This is the suction end of a handheld pool vacuum, 50,000 a year: it draws water up from the floor, keeps 0.2 litres of debris in view, and works leaning 30 degrees back in chlorinated water at up to 40 °C. With z up the tool's axis from the mouth and x to the back, a sleeve takes its top between z 75.5 and 88 in a socket 76.7 mm wide and 73.6 mm deep, presses on its top edge with up to 150 N, and is pinned on both sides at z 82 by plugs with 3.8 x 4.6 mm shanks. Two wheels, 23 x 5.5 mm, turn on axles with 3 mm pressed tips at x -3, z 7, with inner faces at y ±29.3; a check flap with a 52 x 32 mm plate hinges at x -16.5, z 47.5, rising 12 degrees to the back, on rivets with 2.8 mm shanks at x -20.4, y ±12, and a brush's two 4.6 mm pegs enter below the rivets from z 8.

The user must see the debris, so I mould the nozzle in clear polycarbonate, in one piece with its inner duct. The duct's bore is 44.8 x 24.8 mm at the top, and debris settles round it on a 2 mm floor. Its rim is cut at 12 degrees as the flap's seat.

Two posts in front of the duct serve both neighbours: rivets enter from above, brush pegs from below.

The wheels sit in arches of 13 mm radius, which leaves 1.5 mm round the tread and 0.5 mm at the side. Bosses behind them give each axle nearly 6 mm of hole. At 75 N a wheel, the hole's mouth sees about 33 MPa, so this press fit needs a soak test.

The mouth is cut at 10 degrees, and its heel is trimmed to clear the floor by 1.2 mm at the working lean. The top fits the sleeve with 0.15 mm a side, and at least the outer 0.7 mm of its 2 mm edge takes the push. The plug slots are 4 x 4.8 mm, so the plugs cannot turn.

The model, in FreeCAD:

```python
"""Nozzle."""

import math
import FreeCAD as App
import Part
from FreeCAD import Vector

LEAN = 30  # main axis from upright
WALL = 2  # outer mouldings
THIN = 2  # inner mouldings
PLAY = 0.25  # a side, between mouldings that slide together
DRAFT = 0.6
CROWN = 6  # each side of a section turns by this angle before its corner begins
RIM = 75.5
NECK = 373.5
NECK_R = 28.5
BODY_ROWS = [(RIM, 38.5, 44, 42.5, 19, 42), (120, 36, 43.5, 42, 19, 41.5), (165, 33, 41, 39, 19, 38.5), (210, 30.2, 37.5, 35.5, 19, 35),
             (255, 29.7, 34, 32.5, 21, 32), (300, 29.2, 31, 30.5, 25, 30), (NECK, *[NECK_R] * 5)]
FOOT_ROW = (-3, 25.5, 16.5, 35.5, 3.5, 5)
MOUTH_Z, MOUTH_TILT, FLOOR_Z, SKIRT, HEEL_CLEAR = 3.2, 10, 8, 1.5, 1.2
SPIGOT_TOP = 88
SLEEVE_WALL = 1.8
DUCT_W, DUCT_L = 48, 28
CUP_WALL = 1.6  # of the duct, and of the cup at its floor
SEAT_X, SEAT_Z, SEAT_TILT = -16.5, 47.5, 12  # the flap's root, and the slant of its seat
POST_X, POST_Y, POST_D, POST_BORE, POST_WEB = -20.4, 12, 7, 4.8, 4
RIVET_HOLE = 3
WHEEL_X = -3
WHEEL_Z = 7
WHEEL_D = 23
ARCH_R, ARCH_Y = 13, 28.8
AXLE_BOSS_Y = 22.9
AXLE_TIP = 3
AXLE_HOLE = 2.98
PLUG_Z = 82
PLUG_SLOT_L = 4.8
PLUG_SLOT_W = 4

X_AXIS, Y_AXIS, Z_AXIS = Vector(1, 0, 0), Vector(0, 1, 0), Vector(0, 0, 1)


def draft(height):
    return abs(height) * math.tan(math.radians(DRAFT))


def polar(r, angle):
    return Vector(r * math.cos(math.radians(angle)), r * math.sin(math.radians(angle)), 0)


def pin(d, root, tip):
    """A boss or cored hole along Z, d across at its root, narrowing to its tip by the draft."""
    return Part.makeCone(d / 2, d / 2 - draft(tip - root), tip - root, Vector(0, 0, root))


def rod(d, low, high):
    return Part.makeCylinder(d / 2, high - low, Vector(0, 0, low))


def rib(length, thickness, root, tip):
    """A drafted rib along X that stands along Z."""
    wires = []
    for z in (root, tip):
        x, y = length / 2 - draft(z - root), thickness / 2 - draft(z - root)
        wires.append(Part.makePolygon([Vector(-x, -y, z), Vector(x, -y, z), Vector(x, y, z), Vector(-x, y, z), Vector(-x, -y, z)]))
    return Part.makeLoft(wires, True, True)


def slot(r, reach, z):
    """A slot's outline along Y, with its end arcs centred at reach to each side."""
    a, b, c, d = Vector(r, -reach, z), Vector(r, reach, z), Vector(-r, reach, z), Vector(-r, -reach, z)
    return Part.Wire([Part.LineSegment(a, b).toShape(), Part.Arc(b, Vector(0, reach + r, z), c).toShape(),
                      Part.LineSegment(c, d).toShape(), Part.Arc(d, Vector(0, -reach - r, z), a).toShape()])


def sides(z, x=0):
    """Two places at that height whose Z points out to the near and to the far side."""
    turn = App.Rotation(X_AXIS, 90)
    return [App.Placement(Vector(x, 0, z), turn), App.Placement(Vector(x, 0, z), App.Rotation(Z_AXIS, 180) * turn)]


def put(shape, places):
    """Copies of the shape at those places."""
    return [shape.transformed(place.toMatrix()) for place in places]


def above(place):
    """A block that fills the space over the XY plane of that place."""
    return Part.makeBox(400, 400, 400, Vector(-200, -200, 0)).transformed(place.toMatrix())


def outline(z, front, back, half, r_front, r_back, inset=0):
    """A section of eight tangent arcs: four crowned sides and their corners."""
    front, back, half, r_front, r_back = (v - inset for v in (front, back, half, r_front, r_back))
    c, n, _ = polar(1, CROWN)
    corners = (r_front + r_back) * (c - n)
    side = (front + back - corners - (2 * half - corners) * (1 - c) / n) / (2 * n - 2 * (1 - c) ** 2 / n)
    nose, tail = ((half - r * (c - n) - side * (1 - c)) / n for r in (r_front, r_back))
    turns = [quarter + way * CROWN for quarter in range(0, 361, 90) for way in (-1, 1)]
    start, arcs = Vector(back - tail, 0, z) + polar(tail, -CROWN), []
    for r, a, b in zip((tail, r_back, side, r_front, nose, r_front, side, r_back), turns, turns[1:]):
        centre = start - polar(r, a)
        arcs.append(Part.Arc(start, centre + polar(r, (a + b) / 2), centre + polar(r, b)).toShape())
        start = centre + polar(r, b)
    return Part.Wire(arcs)


def body_row(z):
    """Sizes at any height of the vacuum's body, which the sleeve slides into, on curves that pass through its rows and never overshoot them."""
    rates = [[(v - u) / (b[0] - a[0]) for u, v in zip(a[1:], b[1:])] for a, b in zip(BODY_ROWS, BODY_ROWS[1:])]
    slopes = [rates[0], *([2 * p * q / (p + q) if p * q > 0 else 0 for p, q in zip(a, b)] for a, b in zip(rates, rates[1:])), rates[-1]]
    k = min(max(sum(row[0] <= z for row in BODY_ROWS) - 1, 0), len(rates) - 1)
    h = BODY_ROWS[k + 1][0] - BODY_ROWS[k][0]
    t = (z - BODY_ROWS[k][0]) / h
    return [(1 + 2 * t) * (1 - t) ** 2 * a + t * (1 - t) ** 2 * h * p + t * t * (3 - 2 * t) * b + t * t * (t - 1) * h * q
            for a, b, p, q in zip(BODY_ROWS[k][1:], BODY_ROWS[k + 1][1:], slopes[k], slopes[k + 1])]


def section(z, inset=0):
    """The body's section at height z."""
    return outline(z, *body_row(z), inset)


LEANING = App.Rotation(Y_AXIS, LEAN)
TOOL = App.Placement(Vector(0, 0, WHEEL_D / 2 - LEANING.multVec(Vector(WHEEL_X, 0, WHEEL_Z)).z), LEANING)
LINER = WALL + PLAY  # inset of what slides into the body
SPIGOT_INSET = LINER + SLEEVE_WALL + 0.15
SPIGOT_ROW = (RIM, *(v - SPIGOT_INSET - draft(SPIGOT_TOP - RIM) for v in body_row(SPIGOT_TOP)))
SEAT = App.Placement(Vector(SEAT_X, 0, SEAT_Z), App.Rotation(Y_AXIS, -SEAT_TILT))
POSTS = [Vector(POST_X, -POST_Y, 0), Vector(POST_X, POST_Y, 0)]
DUCT_TOP = SEAT_Z + 10


def nozzle_section(z, inset=0):
    t = (z - FOOT_ROW[0]) / (RIM - FOOT_ROW[0])
    return outline(*(a + (b - a) * t for a, b in zip(FOOT_ROW, SPIGOT_ROW)), inset)


def duct_section(z, inset=0):
    return slot(DUCT_L / 2 + draft(DUCT_TOP - z) - inset, (DUCT_W - DUCT_L) / 2, z)


def wheel_arches(r, y, slant, flare=0.8):
    """Both wheel arches from y outward, open toward the mouth; their backs lean by slant, and their feet spread by flare."""
    x, z, _ = polar(r, 3)
    arc = Part.Arc(Vector(x, z, 0), Vector(0, r, 0), Vector(-x, z, 0)).toShape()
    legs = Part.makePolygon([Vector(-x, z, 0), Vector(-x - flare, -r - 2, 0), Vector(x + flare, -r - 2, 0), Vector(x, z, 0)])
    arch = Part.Face(Part.Wire([arc, *legs.Edges])).extrude(Vector(0, 0, 15))
    back = App.Placement(Vector(0, 0, y), App.Rotation(X_AXIS, slant))
    return put(arch, [side * back for side in sides(WHEEL_Z, WHEEL_X)])


def plug_slot(width, low, high):
    """Takes a rim plug's two blades, and keeps them edge-on to the pull on the nozzle."""
    block = Part.makeBox(width, PLUG_SLOT_L, high - low, Vector(-width / 2, -PLUG_SLOT_L / 2, low))
    return block.makeFillet(0.3, [e for e in block.Edges if e.BoundBox.ZLength > (high - low) / 2])


floor = FLOOR_Z + THIN
duct = Part.makeLoft([duct_section(z) for z in (FLOOR_Z, DUCT_TOP)], True)
duct = duct.cut(above(SEAT))
for post in POSTS:
    duct = duct.fuse([
        pin(POST_D + 2 * draft(SEAT_Z - FLOOR_Z), FLOOR_Z, SEAT_Z).translated(post),
        rib(7, 3, FLOOR_Z, SEAT_Z).translated(post + Vector(4.5, 0, 0)),
        rib(7, 4, FLOOR_Z, floor + 12).translated(post + Vector(-4, 0, 0)),
    ])
duct = duct.removeSplitter()

chamber = Part.makeLoft([nozzle_section(floor, CUP_WALL), nozzle_section(RIM, THIN), section(SPIGOT_TOP, SPIGOT_INSET + THIN)], True, True)
chamber = chamber.cut(wheel_arches(ARCH_R + THIN, ARCH_Y - THIN, DRAFT))
chamber = chamber.cut(duct)

mouth = Part.makeLoft([outline(*FOOT_ROW, SKIRT), outline(FLOOR_Z, *FOOT_ROW[1:], SKIRT + draft(FLOOR_Z - FOOT_ROW[0]))], True)
mouth = mouth.cut(wheel_arches(ARCH_R + THIN, ARCH_Y - THIN, -DRAFT, -0.2))
boss = Part.Face(slot(AXLE_TIP + 0.5, AXLE_TIP, AXLE_BOSS_Y)).extrude(Vector(0, 0, ARCH_Y - AXLE_BOSS_Y))
mouth = mouth.cut(put(boss, sides(WHEEL_Z + AXLE_TIP, WHEEL_X)))  # bosses for the axles

nozzle = Part.makeLoft([outline(*FOOT_ROW), outline(*SPIGOT_ROW), section(SPIGOT_TOP, SPIGOT_INSET)], True, True)
nozzle = nozzle.cut(chamber)
nozzle = nozzle.cut(mouth)
nozzle = nozzle.cut(Part.makeLoft([duct_section(z, CUP_WALL) for z in (FLOOR_Z, DUCT_TOP)], True))
nozzle = nozzle.cut(wheel_arches(ARCH_R, ARCH_Y, DRAFT))
nozzle = nozzle.common(above(App.Placement(Vector(0, 0, MOUTH_Z), App.Rotation(Y_AXIS, -MOUTH_TILT))))
nozzle = nozzle.common(above(TOOL.inverse() * App.Placement(Vector(0, 0, HEEL_CLEAR), App.Rotation())))
for post in POSTS:
    nozzle = nozzle.cut(rod(RIVET_HOLE, SEAT_Z - POST_WEB, SEAT_Z).translated(post))
    nozzle = nozzle.cut(pin(POST_BORE, FLOOR_Z, SEAT_Z - POST_WEB).translated(post))
nozzle = nozzle.cut(put(rod(AXLE_HOLE, AXLE_BOSS_Y - 0.05, ARCH_Y + 1), sides(WHEEL_Z, WHEEL_X)))
nozzle = nozzle.cut(put(plug_slot(PLUG_SLOT_W, 30, 45), sides(PLUG_Z)))

result = nozzle.removeSplitter()
Part.show(result)
```
